On a short circuit, a breaker's outgoing bar must pull in a hinged steel armature, which then strikes the trip bar. Design the fixed iron that leads the bar's magnetic field to that armature. The pull-in current should be near 1,000 A, an estimate still to be tested.

Depths are from the bar's rear face, forward positive; heights are from the armature's hinge.
- The bar is of nickel silver and stands upright, 12 mm wide and 2.5 mm thick. Its rear face is flat from 0 to 11 mm high. A 1.2 mm bimetal of the same width covers its front.
- The armature is 19 mm wide and reaches from 1.5 to 14 mm high. At rest its rear face is upright, at a depth of 12.8 mm. It closes by tilting back 13° about the hinge, which is at a depth of 12.75 mm.
- The chamber is 20 mm wide, and its rear wall is 2.3 mm behind the bar.

The bar runs hot at 100 A, and the iron must stay fixed to it. Volume: 120,000 a year.

The field circles the bar, so the iron should too: a U round its back and sides, with the armature closing the front. DC01 is soft, magnetises easily and bends well.

The strip is 2 mm thick, which leaves 0.3 mm to the chamber's rear wall. The U is 19 mm wide, like the armature, and 15 mm inside, so each arm clears the bar by 1.5 mm. With an inside bend radius of 1.5 mm, the back stays flat over the bar's full 12 mm, where it is resistance welded on. It is 9 mm high, from 1.5 to 10.5 mm, and so keeps off the bar's bends.

The ends of the arms lean back by 13°. The armature therefore shuts flat on both poles; square ends would touch at one edge only and leave an air gap. At rest the gap grows from 0.3 mm at the bottom to 2.4 mm at the top.

A progressive die makes the U, which is then nickel plated.

CAD program (CadQuery, mm):

```python
"""Magnet yoke. Its poles lean, so that the armature shuts flat on them.

Y is forward and Z up. The bar's rear face is at Y = -44, and the armature's hinge at Z = 7.5.
"""

import math
import cadquery as cq


def turned(point, angle, about=(0, 0)):
    """A point of a lever, given from its pivot, once the lever has turned by angle and its pivot lies at about."""
    c, s = math.cos(math.radians(angle)), math.sin(math.radians(angle))
    return (about[0] + c * point[0] - s * point[1], about[1] + s * point[0] + c * point[1])


BAR_T = 2.5
RISER_Y = 42.75
MAGNET_T, MAGNET_BEND, MAGNET_W, MAGNET_Z = 2, 1.5, 19, (9, 18)
LEAF_T = 0.1
ARMATURE_AT = (-31.25, 7.5)
ARMATURE_SWING = 13


back = -RISER_Y - (BAR_T + MAGNET_T) / 2
length = ARMATURE_AT[0] + 1 - (back - MAGNET_T / 2)
height = MAGNET_Z[1] - MAGNET_Z[0]
poles = [turned((LEAF_T / 2, up), ARMATURE_SWING, ARMATURE_AT) for up in (0, MAGNET_Z[1])]

inside = (
    cq.Workplane("XY", origin=(0, back + MAGNET_T / 2, MAGNET_Z[0]))
    .box(MAGNET_W - 2 * MAGNET_T, length, height, centered=(True, False, False))
    .edges("|Z and <Y")
    .fillet(MAGNET_BEND)
)
lean = (
    cq.Workplane("YZ")
    .polyline([*poles, (0, MAGNET_Z[0])])
    .close()
    .extrude(MAGNET_W / 2, both=True)
)
yoke = (
    cq.Workplane("XY", origin=(0, back - MAGNET_T / 2, MAGNET_Z[0]))
    .box(MAGNET_W, length, height, centered=(True, False, False))
    .edges("|Z and <Y")
    .fillet(MAGNET_BEND + MAGNET_T)
    .cut(inside)
    .cut(lean)
)

result = yoke
```
